Two places in a toy robot need a gap of 3 mm held open around an M4 screw: behind a chest plate that must clear screw heads 2 mm high, and between two arm strips 9.5 mm wide at an elbow. One of these strips has a slot there in place of a round hole, 4.2 mm wide and 6.2 mm long, which reaches 3.8 mm from the screw's axis on one side and 2.4 mm on the other. The screw is tightened to 0.1 N m, which clamps the stack with about 125 N, and the piece should not show beyond the strips. At two a kit, 60,000 are needed a year, for indoor use.

A plain ring does this: 3 mm long, 8 mm across and with a 4.3 mm bore. It stays 0.75 mm inside each edge of a 9.5 mm strip, and passes an M4 screw freely.

The load is pressure on the end faces. The smaller one, after draft and a 0.3 mm chamfer, runs from 4.3 to 7.3 mm across: 27 mm². 125 N on it is 4.6 MPa behind the chest plate. At the elbow this face lies on the slotted strip, and the slot takes 7.6 mm² of it away: 125 N on the remaining 19.7 mm² is 6.3 MPa. Both are low for ABS. The plastic may still relax a little over time, and the screw then needs another turn.

ABS is injection moulded in black, so the ring needs no coating. Bore and outside both have 1° of draft, and narrow towards the same end: the bore opens towards the wide end, so the ring leaves the core as well as the cavity.

CAD program (CadQuery, mm):

```python
"""Short spacer."""

from math import radians, tan
import cadquery as cq

SPACER_D, SPACER_BORE = 8, 4.3
SHORT_SPACER = 3
DRAFT = 1


def lean(height):
    return height * tan(radians(DRAFT))


height = SHORT_SPACER

bore, outer = SPACER_BORE / 2, SPACER_D / 2
ring = (
    cq.Workplane("XZ")
    .polyline([(bore + lean(height), 0), (outer, 0), (outer - lean(height), height), (bore, height)])
    .close()
    .revolve(360, (0, 0), (0, 1))
    .faces(">Z")
    .edges(cq.selectors.RadiusNthSelector(-1))
    .chamfer(0.3)
)

result = ring
```
